If a patient's legs give way in an exoskeleton, he hangs in a seat strap. His weight must reach the back unit without pulling on the padded corset that lies round his waist.

Heights are above the hip axes; lengths run round the waist from the middle of the back.

- Load: 1,000 N downward, half on each side.
- Back unit: six M4 screws at 39 mm each side, at heights of 108, 130 and 152 mm. A metal plate, 90 mm wide and from 95 to 165 mm high, clamps whatever lies under it.
- Seat hangers: webbing 38 mm wide, sewn on at each hip over a length of 60 mm, about 223 mm round from the middle and centred 30 mm high. They lean 20°, with their lower ends toward the back.
- Lower waist belt: 45 mm wide, centred 38 mm high, sewn to the corset's outside from about 209 mm round and buckled in front.
- It lies between corset and patient, so nothing thick or hard. The corset's lower edge is at 10 mm.
- 60 a year.

Only tension can travel through something this thin, so the piece runs straight from clamp to hip. It is load webbing 1.5 mm thick, cut from the roll and sewn into the corset.

- In the middle it is 70 mm high and fills the clamp plate, from 95 to 165 mm. The plate's grip backs up the six 4.5 mm holes.
- From there it slopes down on each side to an end 80 mm high, from 10 to 90 mm, where the hanger is sewn. The whole piece is about 474 mm long.
- The slope is about 26°, so 500 N downward becomes 500/sin 26° = 1.1 kN along the band.
- The weakest section is the column of three holes: (70 - 3 × 4.5) × 1.5 = 85 mm², which gives 13 MPa.
- The lower end stops level with the corset's edge, so its edge does not rub on the leg.

It is not released for making, as nothing soft under the corset can do this job. The first two faults could be mended in webbing, the third can't:

- Cut in one piece, it has no lengthwise thread that runs from clamp to hip, as the clamp lies above 95 mm and the ends below 90 mm. It would stretch and fray, and the 13 MPa holds only for threads along the pull. It would take two straight lengths of 75 mm webbing, one down each slope, that cross under the clamp plate, with their lower ends trimmed level at 10 mm high.
- The leaning hanger reaches 251 mm round, but the end stops at 237 mm, so up to 14 mm of the hanger would hang on the corset alone. Each length would have to reach 252 mm. The hanger's lowest corner also lies at -5 mm, 15 mm below the yoke's edge, so the hanger would have to be sewn on 15 mm higher.
- Slope and lean pull each hip end backward with 500/tan 26° + 500 × tan 20° = 1.2 kN, and as drawn the corset takes that. The waist belt must not take it instead: it closes in front and would press on the patient's belly with 2 × 1.2 = 2.4 kN. Only something stiff can hold the load that far forward, and it can't lie under the corset. So each hanger must pass out through a slot in the corset, above the lower waist belt, and hang on a metal arm that the back unit carries outside the corset and over the hip arm. About 150 mm in front of the back unit, 500 N bends that arm with 75 N m. The yoke then has no load left to carry and can go.

Arms outside the corset go beyond this brief, so the lead engineer has to choose: metal arms and no yoke, or another way to catch the patient than a strap hung at his hips. The arms are the better choice, as the seat strap can stay where it is. They ask this of the other designers:

- Back unit: an arm on each side that carries 500 N downward and 500 × tan 20° = 180 N backward, about 150 mm in front of it.
- Corset: a slot on each side for the 38 mm webbing, above the lower waist belt's upper edge at 38 + 45/2 = 61 mm.
- Seat hangers: long enough to reach the arms through the slots.

Until that is settled and fitted, the seat strap must not be relied on to catch a patient.

The model, in FreeCAD, shows the one-piece yoke that these sums are about. It is a record for the lead engineer's choice, not for making:

```python
"""Yoke, not released for making. Here y is the height above the hip axes, and z points from the back unit toward the patient."""

import FreeCAD as App
import Part
from FreeCAD import Vector
from math import cos, radians, sin

CLEAR = {3: 3.4, 4: 4.5, 5: 5.5, 6: 6.6, 8: 9, 10: 11}
WEBBING_T = 1.5
CORSET_Z, CORSET_HALF, CORSET_R, CORSET_T = (10, 215), 155, 110, 5
CORSET_SCREWS = [(y, z) for y in (-39, 39) for z in (108, 130, 152)]
YOKE_Z = (95, 165)

WING_FLAT = 28


def make_yoke():
    """Load webbing inside the corset, from the clamp plate down to both ends of the seat strap."""
    flat, radius = CORSET_HALF - CORSET_R, CORSET_R - CORSET_T - WEBBING_T
    outer, low = radius + WEBBING_T, CORSET_Z[0]

    plate = Part.makeBox(2 * flat, YOKE_Z[1] - YOKE_Z[0], WEBBING_T, Vector(-flat, YOKE_Z[0], 0))
    holes = [Part.makeCylinder(CLEAR[4] / 2, WEBBING_T + 2, Vector(x, y, -1)) for x, y in CORSET_SCREWS]
    plate = plate.cut(holes)

    # The webbing runs down toward the seat strap as it bends round the hinge
    rims = []
    for share in (k / 8 for k in range(9)):
        angle = radians(90 * share)
        bottom = YOKE_Z[0] + (low - YOKE_Z[0]) * share
        top = YOKE_Z[1] + (low + 80 - YOKE_Z[1]) * share
        corners = [(outer, top), (outer, bottom), (radius, bottom), (radius, top), (outer, top)]
        rims.append(Part.makePolygon([Vector(flat + r * sin(angle), y, outer - r * cos(angle)) for r, y in corners]))
    bend = Part.makeLoft(rims, True, False)

    wing = Part.makeBox(WEBBING_T, 80, WING_FLAT, Vector(flat + radius, low, outer))

    sides = [bend, wing]
    sides += [side.mirror(Vector(0, 0, 0), Vector(1, 0, 0)) for side in sides]
    return plate.multiFuse(sides).removeSplitter()


result = make_yoke()
Part.show(result)
```
